Design the plate that closes the top of a spray drone's rear frame and holds down the two rear arm roots. Datum: rotor centre, x sideways, y aft; everything is symmetrical in x.

- Two 30 mm rails at x ±143, ending at y 227. M5 leg bolts at y 183 and 217.
- A cross member at y 184, tapped M4 at x ±20 and ±108.
- Two 40 mm square root tubes, 33° aft of sideways, outer ends at (±171, 286). M5 bolts at (±65.2, 233.1) and (±79.4, 211.3); M4 screws at (±144.3, 282.1) and (±156.3, 263.7).
- A matching plate lies below the tubes. Two 10 mm battery posts at (±79, 174) pass it and stop 2 mm under yours.
- A 54 mm satellite receiver sticks on at (0, 276); its lead rises at (45, 220).

Each rotor pulls up 132 N, 392 mm beyond its tube's end. Outdoors, with spray. 400 a year.

The load decides the layout. About the outer screws, 25 mm inside the tube's end, one arm gives 132 N x 0.417 m = 55 N m. The bolt row 93 mm further in answers with about 0.6 kN. One flat plate over both rows, the rails and the cross member ties these forces together, so I make it a single piece, 330 mm wide.

It is laser-cut from 2 mm 5052-H32 and anodised against the spray. With no bends, every hole comes from the same cut: 5.5 mm for M5 and 4.5 mm for M4, which leaves room for tolerance between rails and slanting tubes.

A 116 x 44 mm window with 6 mm corners saves mass between the roots and lets the receiver's lead up. Behind it the plate stays whole, as the receiver's seat. The front edge is notched over the battery posts; the plate below needs these notches, and one outline then serves both. The rear corners are cut off nearly square to the tubes, just short of their ends.

The part in FreeCAD (millimetres):

```python
"""Rear upper deck."""

import FreeCAD as App
import Part
from FreeCAD import Vector

ROTOR_AT = 500  # x and y of each rotor
REAR_SWEEP = 33  # the arms' angle from the cross axis
REAR_REACH = 392  # root tube's end to rotor axis
CLEAR = {3: 3.4, 4: 4.5, 5: 5.5}  # ISO 273 medium
RAIL_X = 143
RAIL_Y = 42
LEG_Y, LEG_BOLT = 158, 17  # legs from the rail's middle; their bolts from the leg
BEAM_YS = (-84, 62, 184)
BEAM_SCREW_XS = (-108, -20, 20, 108)
DECK_T = 2
REAR_DECK = [(72, 174), (72, 180), (90, 180), (90, 174), (165, 174), (165, 264), (134, 308)]
REAR_HATCHES = [(0, 219, 116, 44)]
REAR_ROOT_BOLTS, ROOT_BOLT_Y = (-118,), 13
PLUG_SCREW_XS = (-8, -25)
PLUG_SCREW_Y = 11


def both_sides(half):
    return [*half, *[(-x, y) for x, y in reversed(half) if x]]


def round_corners(solid, radius):
    """Fillet the upright edges of a plate."""
    return solid.makeFillet(radius, [e for e in solid.Edges if e.BoundBox.ZLength > DECK_T / 2])


ROOTS = [
    App.Placement(Vector(x, ROTOR_AT, 0), App.Rotation(Vector(0, 0, 1), heading))
    * App.Placement(Vector(-REAR_REACH, 0, 0), App.Rotation())
    for x, heading in ((ROTOR_AT, REAR_SWEEP), (-ROTOR_AT, 180 - REAR_SWEEP))
]


def plan(place, x=0.0, y=0.0):
    point = place.multVec(Vector(x, y, 0))
    return point.x, point.y


LEGS = [(sx * RAIL_X, RAIL_Y + LEG_Y) for sx in (1, -1)]
LEG_BOLTS = [(x, y + s * LEG_BOLT) for x, y in LEGS for s in (-1, 1)]
ROOT_BOLTS = [plan(root, x, s * ROOT_BOLT_Y) for root in ROOTS for x in REAR_ROOT_BOLTS for s in (-1, 1)]
DECK_PLUG_SCREWS = [plan(root, PLUG_SCREW_XS[1], s * PLUG_SCREW_Y) for root in ROOTS for s in (-1, 1)]


def deck_plate(half):
    points = [Vector(x, y, 0) for x, y in both_sides(half)]
    face = Part.Face(Part.makePolygon(points + points[:1]))
    return round_corners(face.extrude(Vector(0, 0, DECK_T)), 2)


REAR_DECK_HOLES = [
    (CLEAR[5], LEG_BOLTS + ROOT_BOLTS),
    (CLEAR[4], DECK_PLUG_SCREWS + [(x, BEAM_YS[2]) for x in BEAM_SCREW_XS]),
]

cutters = []
for x, y, wide, long in REAR_HATCHES:
    hatch = Part.makeBox(wide, long, DECK_T + 2, Vector(x - wide / 2, y - long / 2, -1))
    cutters.append(round_corners(hatch, 6))
for d, places in REAR_DECK_HOLES:
    for x, y in places:
        cutters.append(Part.makeCylinder(d / 2, DECK_T + 2, Vector(x, y, -1)))

result = deck_plate(REAR_DECK).cut(cutters)
Part.show(result)
```
